- Input pinion between a servo motor and the cycloidal reducer of a robot's elbow. All distances are from the motor's flange.
- Motor shaft: 32 mm, shoulder at 10, end at 58, key 10 × 8 from 14 to 54, M12 thread in its end.
- Planets: module 1.25, 72 teeth, 57.5 mm from the axis, faces from 90 to 111. The reducer's ratio is 1 + 40 × 72 / z, and 145 is wanted.
- Room: 60 mm bore from 35 to 90; beyond the planets a 40 mm bore up to 123.
- Torque up to 32 Nm, both ways, at up to 4,000 rpm, in grease.
- Gear flanks cannot be ground at this works.
- 300 a year.

A ratio of 145 needs z = 40 × 72 / 144 = 20 teeth, so the pinion is only 27.5 across its tips. The 32 shaft cannot pass through it. The part is therefore a 48 mm cup over the shaft, with the teeth on a nose in front.

- A single M12 screw runs through the nose into the shaft's end, in a 13 hole. Its head fits the 40 bore beyond the planets.
- Between cup and teeth a neck of 21 lets the hob run out. Its torsion is 32,000 / 1,551 mm³ = 21 MPa.
- The teeth run from 92 to 108, inside the planets' width.
- The keyway stops 7 short of the cup's floor. In a plain bore it would end there against solid steel, 3.3 deeper than the bore, where a slotting tool can neither run out nor part its chips. Before slotting, a groove 41 across is therefore turned in the bore from 56 to 61: it clears the keyway's corners, which lie on a circle of 39.9, and leaves 3.5 of wall.

Small teeth under load call for a hard surface, so the steel is 16MnCr5, hobbed and then case-hardened. The fits are ground afterwards but the flanks are not, so each tooth is cut 0.06 thin to allow for distortion.

The model, in CadQuery:

```python
"""Elbow pinion."""

from math import acos, cos, pi, radians, sin, tan
import cadquery as cq

BACKLASH = 0.06  # comes off each tooth
KEY_WIDTH, KEY_HEIGHT, KEY_SEAT = 10, 8, 5  # DIN 6885: width, height, seat

module, count = 1.25, 20
start, end = 92, 108  # the neck behind them lets the hob run out
pitch_r = module * count / 2
tip_r = module * (count + 2) / 2
neck_r = int(module * (count - 2.5)) / 2

shaft_r = 32 / 2
groove_r = 41 / 2  # the groove of 41 lets the slotting tool run out
bore_r = 13 / 2
edge = 0.5


def half_tooth(r):
    """Half the angle of a 20 degree involute tooth at radius r."""
    pressure, here = radians(20), acos(min(1, pitch_r * cos(radians(20)) / r))
    return (pi * module / 2 - BACKLASH) / (2 * pitch_r) + (tan(pressure) - pressure) - (tan(here) - here)


def tooth_gaps():
    radii = [pitch_r + module * h for h in (-1.25, -0.6, 0, 0.5, 1.1)]
    flanks = []
    for k in range(count):
        for side in (-1, 1):
            angles = [(q, 2 * pi * k / count + side * half_tooth(q)) for q in radii[::-side]]
            flanks.append([(q * cos(a), q * sin(a)) for q, a in angles])

    gaps = cq.Workplane("XY", origin=(0, 0, start)).circle(tip_r + 2).moveTo(*flanks[0][0])
    for k, flank in enumerate(flanks):
        if k:
            gaps = gaps.lineTo(*flank[0])
        gaps = gaps.spline(flank[1:], includeCurrent=True)
    return gaps.close().extrude(end - start)


blank = (
    cq.Workplane("XZ")
    .polyline([
        # outside, going up
        (24 - edge, 10),
        (24, 10 + edge),
        (24, 70),
        (neck_r, 70),
        (neck_r, start),
        (tip_r, start),
        (tip_r, end - edge),
        (tip_r - edge, end),
        # bore, going down
        (bore_r + edge, end),
        (bore_r, end - edge),
        (bore_r, 63 + edge),
        (bore_r + edge, 63),
        (shaft_r, 63),
        (shaft_r, 61 + edge),
        (shaft_r + edge, 61),
        (groove_r, 61),
        (groove_r, 56),
        (shaft_r + edge, 56),
        (shaft_r, 56 - edge),
        (shaft_r, 10 + edge),
        (shaft_r + edge, 10),
    ])
    .close()
    .revolve(360, (0, 0, 0), (0, 1, 0))
)

# The keyway runs out at the end of the bore's first step: in a blind bore, into the groove.
reach = shaft_r - KEY_SEAT + KEY_HEIGHT + 0.3
keyway = (
    cq.Workplane("XY", origin=(0, 0, 10))
    .center(reach / 2, 0)
    .rect(reach, KEY_WIDTH)
    .extrude(56 - 10)
)

result = blank.cut(tooth_gaps()).cut(keyway)
```
